Body of a robot's wrist joint, holding gear and motor and hanging on the forearm.

Datum: where the joint's axis z (toward the cover) crosses the forearm's axis x.
- Gear unit, 80 mm across: back at z = −41, twelve M3 on a 74 mm circle, 5 mm engaged; 66 × 1 O-ring; inner parts within 64 mm.
- Oil seal 25 × 32 × 4 between gear and motor.
- Stator 60 mm across, bonded, z = −5.5 to 4.5, windings 4.5 mm beyond; it cools through this part.
- Bearing carrier: 60.03 mm pilot, 75 mm flange at z = 19, cut flat at x = 32.5 to let the wires past, four M3 on 67.5 mm from 45°.
- Forearm plate: 74.85 mm across, 6 mm thick, at x = 49; ten M4 × 14 with 0.8 mm washers on 63 mm, first 10° from z toward −y; M3 locating screw at z.
- Sliding seal, 83.6 mm, at z = −67.5.
- Cover: 89 mm, 12° slant, z = 39.4 on the axis, highest at +x; under it a foam gasket, squeezed to 1.4 mm, on this part's rim at z = 38.
- Four wires pass from forearm to cover.
- 70 N m peak; IP54; 1,000 a year.

Two crossing cylinders with pockets suit a gravity die, and 1,000 a year pays for it. A356 in T6 gives threads that hold and carries the stator's heat away. Paint covers the outside; the machined faces stay bare.

The barrel is 87 mm across and narrows to 84 mm at the mouth, which leaves (84 − 80) / 2 = 2 mm round the gear. All seats are bored from the two ends in one clamping, so they share one axis. A 6 mm web parts gear grease from motor and holds the oil seal. The O-ring lies in a 0.8 mm rebate under the gear.

The side branch is 80 mm across, with a 75 mm recess to centre the forearm. The M4 screws engage 14 − 6 − 0.8 = 7.2 mm, or 1.8 diameters. Between them the face is pocketed, with 2.6 mm ribs and 2° of draft, which avoids thick sections. The pocket floors follow the barrel and leave at least 3.5 mm over the rear bore.

A 12 mm wide slot leads the wires from the side face into the rear space.

CAD program (CadQuery, mm):

```python
"""Inner wrist housing."""

import cadquery as cq
import math

WRIST_OFFSET = 127.5  # forearm to J5
PITCH = {3: 0.5, 4: 0.7}
CORE = {3: 2.5, 4: 3.3}
WASHER = {4: (8, 0.8)}  # hardened, captive under a hexagon head: across, thick
DRILL_POINT = 140
BOND = 0.05  # glue gap, on the diameter
LEAD_IN = 0.5


def polar(radius, angle):
    return radius * math.cos(math.radians(angle)), radius * math.sin(math.radians(angle))


def bolt_circle(d, count, first=0):
    return [polar(d / 2, first + k * 360 / count) for k in range(count)]


def thread_for(size, engaged):
    """The thread runs on past the screw's tip."""
    return engaged + 1.5 * PITCH[size]


# Forearm coupling, on the side face
side_d, spigot, side_circle, side_count = 80, 75, 63, 10
first = 10  # the first screw, from the locating screw on +x
side_screw, side_screw_length, plate = 4, 14, 6
lip = plate - 1
LOCK_NOTCH = 3.2

# Wrist coupling, on the output
out_plate = 5
groove = 4  # for the spanner
out_lip = out_plate - 1
band = groove + 2

# Open strain wave unit with a hat flexspline and its own crossed roller bearing
gear_d, gear_length, race, gear_circle, gear_count, gear_screw = 80, 25.5, 64, 74, 12, 3
engaged = 2 * gear_screw - 1
o_ring = race + 2

# Frameless 48 V servo motor
motor_d = 60
winding = 4.5  # height of each end winding

# Shaft ends and rear carrier
land = 25  # under the oil seal
seal_d = 32
carrier, carrier_screw = 6, 3
carrier_screw_length = 4 * carrier_screw
slot = 12

RIM_SLANT = 12
BEAD, BEAD_HEIGHT = 1, 3
CREASE_SLOPE = 20  # of the step from the barrel down to its nose
WEB, SEAL_WIDTH = 6, 4  # wall between gear and motor
STATOR_RIM = 2
CORD, CORD_SEAT = 1, 0.8  # the O-ring under the gear, and the depth of its rebate in the housing
RIB = 2.6
DRAFT = 2

# z runs along the axis toward the cap, x toward the side face; the origin is where the two axes cross.
WRIST_MOUNT = 45.5
d, nose = 87, 84
face = WRIST_OFFSET - WRIST_MOUNT  # to the output flange's face
mount = 49  # to the side face
rim, top, blend = 38, 66, 3
room = 77  # bore behind the motor
deck = 19  # seat of the rear carrier
stack = -5.5  # seat of the stator
slider = 4.5  # width of the sliding ring

mouth = out_lip + band + slider - face
back = mouth + 1  # where flange and gear meet
seat = back + gear_length
floor = stack - winding - 1
web = floor - WEB
slot_length = deck + 2
wire_way = motor_d / 2 + 2.5
side_face = cq.Plane(origin=(mount, 0, 0), xDir=(0, 0, 1), normal=(1, 0, 0))
UP = (True, True, False)


def rim_plane(z):
    slant = math.radians(RIM_SLANT)
    return cq.Plane(
        origin=(0, 0, z),
        xDir=(math.cos(slant), 0, math.sin(slant)),
        normal=(-math.sin(slant), 0, math.cos(slant)),
    )


def turned(profile):
    """The solid that a profile of (radius, z) corners gives about z."""
    return cq.Workplane("XZ").polyline(profile).close().revolve(360, (0, 0, 0), (0, 1, 0))


def on_side_face(body):
    return cq.Workplane(obj=body.val().moved(cq.Location(side_face)))


def tap(size, spots, z, depth, way=-1, plane="XY"):
    """Blind threads, each with the end of its drilled hole.
    They enter a face at height z, going down, or up where way is 1."""
    r, core, end = size / 2, CORE[size] / 2, depth + 1.6 * PITCH[size]
    tip = end + core / math.tan(math.radians(DRILL_POINT / 2))
    steps = [(0, 0), (r, 0), (r, depth), (core, depth), (core, end), (0, tip)]
    hole = turned([(radius, z + way * down) for radius, down in steps]).val()
    return cq.Workplane(plane).pushPoints(spots).eachpoint(lambda loc: hole.moved(loc), True)


def slanted_circle(radius, z):
    """What the slanted rim cuts from a cylinder."""
    return cq.Workplane(rim_plane(z)).ellipse(radius / math.cos(math.radians(RIM_SLANT)), radius).val()


def housing_skin():
    """Barrel and side branch, blended; a crease steps down to the nose, and a bead edges the slanted rim."""
    r, branch, slope = d / 2, side_d / 2, math.tan(math.radians(CREASE_SLOPE))
    shift, end = d / 25, mount + lip
    core = nose / 2 - shift
    relief = (
        turned([(nose / 2, mouth - 1), (r + 3, mouth - 1), (r + 3, 0), (nose / 2, 0)])
        .cut(turned([(0, 0), (core, 0), (core + d * slope, d), (0, d)]).translate((-shift, 0, mouth + 1)))
        # the crease runs round the root of the branch
        .cut(cq.Workplane("YZ").cylinder(end, branch + blend + 0.5, centered=UP))
    )
    bead = cq.Solid.makeLoft(
        [
            slanted_circle(radius, rim - depth)
            for depth, radius in ((-1, r + BEAD), (BEAD_HEIGHT / 2, r + BEAD), (BEAD_HEIGHT + 1, r - BEAD))
        ],
        True,
    )
    barrel = (
        cq.Workplane("XY", origin=(0, 0, mouth))
        .cylinder(d - mouth, r, centered=UP)
        .rotate((0, 0, 0), (0, 0, 1), 180)
    )
    side = cq.Workplane("YZ").cylinder(end, branch, centered=UP).rotate((0, 0, 0), (1, 0, 0), 90)
    return (
        barrel.union(side)
        .edges("%BSPLINE")
        .fillet(blend)
        .cut(relief)
        .union(cq.Workplane(obj=bead))
        .cut(cq.Workplane(rim_plane(rim)).box(4 * d, 4 * d, 2 * d, centered=UP))
    )


# Diameter and floor of each step, from the mouth inward: gear, O-ring, grease room, oil seal, shaft.
front_bores = [
    (gear_d, seat),
    (o_ring + 2 * CORD, seat + CORD_SEAT),
    (race, web),
    (seal_d, web + SEAL_WIDTH),
    (land + 2, floor),
]
# From the rim inward: carrier, stator, end winding.
rear_bores = [(room, deck), (motor_d + BOND, stack), (motor_d - STATOR_RIM, floor)]


def stepped(bores, start):
    steps = [(0, start)]
    for bore, z in bores:
        steps += [(bore / 2, steps[-1][1]), (bore / 2, z)]
    return [*steps, (0, steps[-1][1])]


def side_pockets():
    """The cast pockets between the hub, ribs and rim of the side face. The die maker rounds their corners"""
    lean = math.tan(math.radians(DRAFT))
    hub, inside, deep = side_d / 7, side_circle / 2 - side_screw - RIB, side_d / 6
    rings = (
        (0, hub, deep, 0),
        (hub + RIB, inside, deep, RIB),
        (inside + RIB, spigot / 2 - RIB, side_screw + 1, 3 * side_screw),
    )
    barrel = cq.Workplane("XY").cylinder(2 * d, room / 2 + 3.5).rotate((0, 0, 0), (0, 0, 1), 180)
    pockets = []
    for inner, outer, depth, rib in rings:
        ring = turned(
            [
                (inner and inner + depth * lean, -depth),
                (outer - depth * lean, -depth),
                (outer + lip * lean, lip),
                (inner and inner - lip * lean, lip),
            ]
        )
        if rib:
            root, crest = rib / 2 + (depth + 1) * lean, rib / 2 - (lip + 1) * lean
            blade = (
                cq.Workplane("YZ", origin=(inner - 2, 0, 0))
                .polyline([(-root, -depth - 1), (root, -depth - 1), (crest, lip + 1), (-crest, lip + 1)])
                .close()
                .extrude(outer - inner + 3)
            )
            for k in range(side_count):
                ring = ring.cut(blade.rotate((0, 0, 0), (0, 0, 1), first + k * 360 / side_count))
        pockets.append(on_side_face(ring).cut(barrel))  # their floors follow the barrel
    return pockets


part = housing_skin()
for pocket in side_pockets():
    part = part.cut(pocket)
part = part.cut(turned(stepped(front_bores, mouth))).cut(turned(stepped(rear_bores, top)))
for bore, z, way in ((gear_d, mouth, 1), (seal_d, web, 1), (motor_d + BOND, deck, -1)):  # lead-ins
    part = part.cut(
        turned([(0, z), (bore / 2 + LEAD_IN, z), (bore / 2, z + way * LEAD_IN), (0, z + way * LEAD_IN)])
    )

# The half of a coupling that carries the screws: recess, notch for the locating screw, threads.
r = spigot / 2
recess = turned([(0, 0), (r, 0), (r, lip - LEAD_IN), (r + 2 * LEAD_IN, lip + LEAD_IN), (0, lip + LEAD_IN)])
notch = (
    cq.Workplane(side_face)
    .center(side_d / 2, 0)
    .box(side_d - spigot + 2, LOCK_NOTCH, plate, centered=UP)
)
side_depth = thread_for(side_screw, side_screw_length - plate - WASHER[side_screw][1])
side_threads = tap(side_screw, bolt_circle(side_circle, side_count, first), 0, side_depth, plane=side_face)
part = part.cut(on_side_face(recess)).cut(notch).cut(side_threads)

# wire slot, into the room behind the motor
wire_slot = (
    cq.Workplane(side_face)
    .center(slot_length / 2, 0)
    .slot2D(slot_length + slot, slot)
    .extrude(wire_way - mount)
)
part = part.cut(wire_slot)

gear_threads = tap(
    gear_screw,
    bolt_circle(gear_circle, gear_count, 180 / gear_count),
    seat,
    thread_for(gear_screw, engaged),
    1,
)
deck_threads = tap(
    carrier_screw,
    bolt_circle((motor_d + room) / 2 - 1, 4, 45),
    deck,
    thread_for(carrier_screw, carrier_screw_length - carrier),
)
result = part.cut(gear_threads).cut(deck_threads)
```
